- A prosthetic thumb has a metal housing over its lower two thirds; this part stiffens the rest, inside a soft cover.
- Datum: thumb's knuckle axle; y toward the pad, z toward the tip.
- Housing: ends at z 48, 11.2 mm wide, y −13.7 to −1.7. Its 10 mm motor bore is centred at y −8, and the motor ends at z 44.6. A 4 mm channel for the motor's leads, centred at x −2.3, y −4.35, runs along the bore, open to it and to the housing's end.
- Cover: pulled on from the tip, and pulled off again for renewal. It must not creep off in use. Outside half width and y range: 9 mm, −12.6 to 4.2 at z 53; 6.4 mm, −6.9 to 1 at z 65. It ends at z 69.
- Pinch flat on the cover: through (−2.2, −2.8, 67.2), leaning 25° toward the pad and 22° sideways. The core must back it.
- Load: 15 N across the tip.
- Damp. 300 a year.

This shape tapers in both directions and has an undercut, while 15 N asks little of it. So it is printed from nylon powder: no tool, no milling from several sides, and lighter than metal.

A 9.8 mm plug enters the motor bore by 3.2 mm and stops 0.2 mm short of the motor. The 0.1 mm gap round it takes adhesive, save for about 4 mm where the lead channel opens into the bore. The blade's foot covers the channel but for a sliver 0.2 mm wide, which a bead of adhesive round the foot closes against the damp. From the housing's end a blade tapers from 10 × 10.6 mm to 5.6 × 2.5 mm at z 65.5. It ends a little over 1 mm under the pinch flat, so the soft tip cannot fold away.

A waist between z 54.5 and 56.5, about 0.8 mm deep at the sides and 1.2 mm at the back, takes a bead of the cover. It holds by stretch alone, so the cover can be changed without solvent.

At the waist, 15 N × 13 mm on 6.6 × 5.9 mm gives about 5 MPa.

CAD program (build123d, mm):

```python
"""Thumb core."""

from build123d import *

MOTOR_Y = -8
MOTOR_D = 10
THUMB_HOUSING_L = 48
THUMB_CORE_PLUG, THUMB_CORE_END, BEAD = 3.2, 65.5, (54.5, 56.5)


def outline(*corners):
    """A polygon from corners (u, v) or (u, v, radius)."""
    turn = sum(a[0] * b[1] - a[1] * b[0] for a, b in zip(corners, corners[1:] + corners[:1]))
    with BuildSketch() as sketch:
        Polygon(*[corner[:2] for corner in corners[::1 if turn > 0 else -1]], align=None)
        for u, v, radius in (corner for corner in corners if len(corner) == 3):
            fillet(sketch.vertices().sort_by_distance((u, v, 0))[0], radius)
    return sketch.sketch


def window(u0, u1, v0, v1, radius=None):
    return outline(*[(u, v, radius) if radius else (u, v) for u, v in ((u0, v0), (u1, v0), (u1, v1), (u0, v1))])


def along_z(sketch, start, end):
    """A sketch in (x, y), extruded from one z to another."""
    with BuildPart() as prism:
        extrude(Plane.XY.offset(start) * sketch, end - start, dir=(0, 0, 1))
    return prism.part


def turned(*corners):
    """A solid of revolution about Z from corners (diameter, z)."""
    with BuildPart() as solid:
        revolve(Plane.XZ * outline(*[(d / 2, z) for d, z in corners]), Axis.Z)
    return solid.part


def thumb_blade():
    """It ends under the facet of the tip, and the cover's bead closes round its waist."""
    with BuildPart() as blade:
        loft([Plane.XY.offset(THUMB_HOUSING_L) * window(-5, 5, MOTOR_Y - 5, MOTOR_Y + 5.6, 3.5),
              Plane.XY.offset(THUMB_CORE_END) * window(-2.8, 2.8, -4.9, MOTOR_Y + 5.6, 1.1)])
        add(along_z(window(-8, 8, -16, 0) - window(-3.3, 3.3, -8.3, -0.5, 1.5), *BEAD), mode=Mode.SUBTRACT)
    return blade.part


plug, low = MOTOR_D - 0.2, THUMB_HOUSING_L - THUMB_CORE_PLUG
with BuildPart() as core:
    add(thumb_blade())
    with Locations((0, MOTOR_Y)):
        add(turned((0, low), (plug - 1, low), (plug, low + 0.5), (plug, THUMB_HOUSING_L), (0, THUMB_HOUSING_L)))

result = core.part
```
